The tray is the floor and rear wall of the electrics housing on a press's swinging head; 300 a year. Datum is the head's axis at the tray's underside. It hangs under a frame with M4 threads 20 mm to each side, 48 mm in front and 92 mm behind, and surrounds an 85 mm bearing. A hood drops over it, with inner faces 81 mm to each side, narrowing to 55 mm from 24 mm in front of the axis forwards to 126 mm. M3 screws hold the hood 10 mm up, at 97 mm in front and 28 and 112 mm behind, and at the rear 173 mm up, 40 mm to each side. A 20 mm wide bar leaves sideways at the axis. The rear, 127 mm behind, carries a mains inlet (32.2 × 24.2 mm, held by two M3 screws 42 mm apart), a 12.7 mm fuse holder, a 16 mm cable gland and an M4 earth stud for the tray. About 20 W of heat must escape.

All wiring that leaves the head goes through the rear wall, so I fold that wall from the same sheet as the floor. The inlet, fuse holder and gland can then be fitted and wired before the hood goes on.

The tray is 1 mm DC01, laser cut, folded five times and powder coated. The inner face round the earth stud is masked from the coat, so that the earth lug sits on bare steel. The rear wall stands 179.5 mm high. The four side walls are only 17 mm high, enough to take clinch nuts for the hood's screws. They stop short of the bar, and 3 mm holes relieve the ends of the bends there.

The side walls and the rear wall stand 0.3 mm inside the hood's inner faces. With about 0.07 mm of powder on each part, walls exactly at those faces would overlap the hood by about 0.14 mm each, and it would bind instead of dropping on. The 0.3 mm leaves about 0.16 mm free at each wall.

An 88 mm hole clears the bearing by 1.5 mm all round. For cooling there are eleven slots of 48 × 4 mm in the front floor and eleven more in the rear wall, 104 mm up. Air enters low and leaves higher, through about 2,070 mm² each way. The rear slots fit between the gland and the inlet.

The model, in FreeCAD:

```python
"""Tray."""

import math

import FreeCAD as App
import Part
from FreeCAD import Vector

BAR_W = 20
TRAY_SCREWS = [(x, y) for y in (-48, 92) for x in (-20, 20)]
SHEET = 1
BEND_R = 1
HOOD_X = 82
HOOD_FRONT = -24
HOOD_BACK = 128
HOOD_H = 188.5
NOSE_X = 56
NOSE_Y = -128
FIT = 0.3  # from each wall to the hood's inner face, for the powder on both parts
HOOD_SCREW_Y, NOSE_SCREW_Y, HOOD_SCREW_Z = (28, 112), -97, 10
INLET_AT, INLET_PITCH, FUSE_AT, GLAND_AT = (40, 150), 42, (-40, 150), (0, 60)  # rear wall
LIP_SCREWS, REAR_VENT_Z = [(-40, 173), (40, 173)], 104  # the hood's lip holds the rear wall's top
VENTS, VENT_PITCH, VENT_L, VENT_W, VENT_Y = 11, 8, 48, 4, -92  # air slots in the front floor and the rear wall; VENT_Y is the middle of the front ones
CLINCH = 4.2  # hole for M3 clinch nuts
TRAY_STUD = (-4, 146)

BEND = BEND_R + SHEET


def flange(a, b, height):
    """A right-angle bend and its wall, from the sheet's outer edge a to b; the outside lies to the right."""
    start = Vector(a[0], a[1], 0)
    run = Vector(b[0], b[1], 0) - start
    out = run.cross(Vector(0, 0, 1)).normalize()
    c = math.sqrt(0.5)

    def at(u, z):
        return start + out * u + Vector(0, 0, z)

    edges = [
        Part.Arc(at(0, 0), at(BEND * c, BEND - BEND * c), at(BEND, BEND)),
        Part.LineSegment(at(BEND, BEND), at(BEND, height)),
        Part.LineSegment(at(BEND, height), at(BEND_R, height)),
        Part.LineSegment(at(BEND_R, height), at(BEND_R, BEND)),
        Part.Arc(at(BEND_R, BEND), at(BEND_R * c, BEND - BEND_R * c), at(0, SHEET)),
        Part.LineSegment(at(0, SHEET), at(0, 0)),
    ]
    return Part.Face(Part.Wire([e.toShape() for e in edges])).extrude(run)


def disc(x, y, r):
    """A round face in the XY plane."""
    return Part.Face(Part.Wire([Part.Circle(Vector(x, y, 0), Vector(0, 0, 1), r).toShape()]))


def vents(y):
    """The faces of a row of air slots in the XY plane, with their middle at y."""
    r = VENT_W / 2
    low, high = y - VENT_L / 2 + r, y + VENT_L / 2 - r
    faces = []
    for i in range(VENTS):
        x = (i - (VENTS - 1) / 2) * VENT_PITCH
        edges = [
            Part.LineSegment(Vector(x + r, low, 0), Vector(x + r, high, 0)),
            Part.Arc(Vector(x + r, high, 0), Vector(x, high + r, 0), Vector(x - r, high, 0)),
            Part.LineSegment(Vector(x - r, high, 0), Vector(x - r, low, 0)),
            Part.Arc(Vector(x - r, low, 0), Vector(x, low - r, 0), Vector(x + r, low, 0)),
        ]
        faces.append(Part.Face(Part.Wire([e.toShape() for e in edges])))
    return faces


x, nose, back, wall = HOOD_X - SHEET - FIT - BEND, NOSE_X - SHEET - FIT - BEND, HOOD_BACK - SHEET - FIT - BEND, 17
nose_front, nose_back, side_front = NOSE_Y + 10, HOOD_FRONT - 6, BAR_W / 2 + 6

outline = [(0, NOSE_Y + 2), (nose, NOSE_Y + 2), (nose, HOOD_FRONT + 2), (x, HOOD_FRONT + 2), (x, back), (0, back)]
floor = Part.Face(Part.makePolygon([Vector(px, py, 0) for px, py in outline + outline[:1]])).extrude(Vector(0, 0, SHEET))
reliefs = [
    Part.makeCylinder(1.5, SHEET, Vector(px, py, 0))
    for px, py in [(nose, nose_front - 1.5), (nose, nose_back + 1.5), (x, side_front - 1.5)]  # bend reliefs
]
side_holes = [
    Part.makeCylinder(CLINCH / 2, HOOD_X, Vector(0, y, HOOD_SCREW_Z), Vector(1, 0, 0))
    for y in (NOSE_SCREW_Y, *HOOD_SCREW_Y)
]
floor_holes = Part.makeCompound(
    [disc(0, 0, 44)]
    + [disc(px, py, 2.25) for px, py in TRAY_SCREWS]
    + vents(VENT_Y)
).extrude(Vector(0, 0, SHEET))
rear_faces = Part.makeCompound(
    [
        Part.makePlane(32.2, 24.2, Vector(INLET_AT[0] - 32.2 / 2, INLET_AT[1] - 24.2 / 2, 0)),  # IEC 60320 C20 inlet
        disc(INLET_AT[0] - INLET_PITCH / 2, INLET_AT[1], CLINCH / 2),
        disc(INLET_AT[0] + INLET_PITCH / 2, INLET_AT[1], CLINCH / 2),
        disc(*FUSE_AT, 6.45),
        disc(*TRAY_STUD, 2),
        disc(*GLAND_AT, 8.1),
    ]
    + [disc(px, pz, CLINCH / 2) for px, pz in LIP_SCREWS]
    + vents(REAR_VENT_Z)
)
rear_faces.rotate(Vector(0, 0, 0), Vector(1, 0, 0), 90)  # upright, in the XZ plane
rear_holes = rear_faces.extrude(Vector(0, HOOD_BACK, 0))

half = (
    floor.cut(reliefs)
    .fuse([flange((nose, nose_front), (nose, nose_back), wall), flange((x, side_front), (x, back), wall)])
    .cut(side_holes)
)
result = (
    half.fuse([half.mirror(Vector(0, 0, 0), Vector(1, 0, 0)), flange((x, back), (-x, back), HOOD_H - 9)])
    .removeSplitter()
    .cut(floor_holes)
    .cut(rear_holes)
    .removeSplitter()
)
Part.show(result)
```
